A small toy quadcopter stands on four of these, so 800,000 are needed each year, and a broken one must pull out and be replaced by hand. Measured from the craft's centre on the floor, along the arm, the foot stands 41.4 mm out, and the arm offers a flat seat at height 26.4 mm with a socket centred 22.2 mm out: 7.6 mm along the arm, 2.4 mm across with round ends, and 5.4 mm deep, open at its top, but only 3.45 mm deep from 21.9 mm out inward, where a screw head of 2.7 mm diameter, 19.3 mm out, hangs down to height 30 mm in its walled well. When a child leans on the craft, one foot can take 30 N straight up.

The foot stands 19.2 mm outside the socket, so the 30 N mostly bends the leg. It is therefore deepest along the arm, growing from 3.8 mm above the foot to 8.2 mm at the seat, while its thickness stays between 3.1 and 4 mm.

The tenon fills the socket's length and sees 30 x 19.2 / 18.6 mm³ = 31 MPa. The leg's slope, 20 mm above the floor, sees a little more: 30 x 13.3 / 12 mm³ = 33 MPa, under the 40 or so at which ABS yields. The inner part of the tenon stops 3.2 mm up to clear the screw head; the outer part goes on to 5.2 mm.

The tenon has 0.04 mm of play, and four small ribs, 0.1 mm proud, are crushed as it goes in. They hold the leg through moulding scatter and still let it be pulled.

At this volume it is injection moulded, parted on its middle plane, with the gate hidden on the tenon's end. The foot flares to about 6 mm.

The part in CadQuery (millimetres):

```python
"""Leg. Built in its arm's frame, standing on the floor."""

import math
import cadquery as cq

DRAFT = 1
FIT_PLAY, CRUSH, CRUSH_RIB_R = 0.04, 0.1, 0.15
LEG_TOP = 26.4
LEG = [(0, 41.4, 2.6, 2.5), (0.8, 41.4, 3.05, 2.9), (1.8, 40.9, 2.6, 2.3), (3.2, 39.9, 1.9, 1.65), (6, 38.4, 1.95, 1.55), (9.5, 36.4, 2.3, 1.55),
       (15, 32.4, 2.9, 1.65), (20, 28.1, 3.4, 1.8), (23.4, 24.9, 3.8, 1.9), (LEG_TOP, 22.2, 4.1, 2)]
TENON_AT, TENON, TENON_DRAFT = 22.2, (7.6, 2.4, 5.2), 0.7
TENON_STEP_AT, TENON_STEP, TENON_RIBS = 21.9, 3.2, (22.7, 24.3)


def lean(height, angle=DRAFT):
    return height * math.tan(math.radians(angle))


def crush_rib(length, radius=CRUSH_RIB_R):
    """A round rib along +z, whose pointed end is its lead-in."""
    return (
        cq.Workplane("XZ")
        .polyline([(0, 0), (radius, 0), (radius, length - 0.6), (radius / 3, length), (0, length)])
        .close()
        .revolve(360, (0, 0, 0), (0, 1, 0))
    )


def even(rows, count):
    """Rows at even steps, on curves through the given ones that never overshoot, so that a loft doesn't bulge."""
    steps = [math.sqrt(math.dist(a, b)) for a, b in zip(rows, rows[1:])]
    rates = [[(v - u) / h for u, v in zip(a, b)] for a, b, h in zip(rows, rows[1:], steps)]
    slopes = [rates[0], *([2 * p * q / (p + q) if p * q > 0 else 0 for p, q in zip(a, b)] for a, b in zip(rates, rates[1:])), rates[-1]]
    out = []
    for i in range(count):
        s, k = i * sum(steps) / (count - 1), 0
        while k < len(steps) - 1 and s > steps[k]:
            s, k = s - steps[k], k + 1
        t, h = s / steps[k], steps[k]
        out.append([(1 + 2 * t) * (1 - t) ** 2 * a + t * (1 - t) ** 2 * h * p + t * t * (3 - 2 * t) * b + t * t * (t - 1) * h * q
                    for a, b, p, q in zip(rows[k], rows[k + 1], slopes[k], slopes[k + 1])])
    return out


def tenon_block(play, past=0):
    """A leg's tenon, in its arm's frame; with no play, and running past at both ends, it is the socket."""
    length, width, height = TENON
    grow = 2 * lean(past, TENON_DRAFT) - play
    step = cq.Workplane(origin=(TENON_STEP_AT + play / 2 - length, 0, LEG_TOP + TENON_STEP + past / 2)).box(
        length, 2 * width, height, centered=(False, True, False)
    )
    return (
        cq.Workplane(origin=(TENON_AT - past / 4, 0, LEG_TOP - past))
        .slot2D(length + grow + past / 2, width + grow)
        .extrude(height + 2 * past, taper=TENON_DRAFT)
        .cut(step)
    )


def section(half_length, half_thickness):
    """The leg's outline at one height, a rounded rectangle."""
    return (
        cq.Sketch()
        .rect(2 * half_length, 2 * half_thickness)
        .vertices()
        .fillet(0.88 * half_thickness)
        .reset()
        .wires()
        .val()
    )


sections = [
    section(half_length, half_thickness).moved(cq.Location((at, 0, z)))
    for z, at, half_length, half_thickness in even(LEG, 28)
]

part = (
    cq.Workplane(obj=cq.Solid.makeLoft(sections))
    .union(tenon_block(FIT_PLAY))
    .faces(">Z")
    .edges()
    .chamfer(0.3)
)

crest = TENON[1] / 2 + CRUSH - lean(TENON_STEP / 2, TENON_DRAFT)
for at in TENON_RIBS:
    for side in (1, -1):
        part = part.union(crush_rib(TENON_STEP).translate((at, side * (crest - CRUSH_RIB_R), LEG_TOP)))

result = part
```
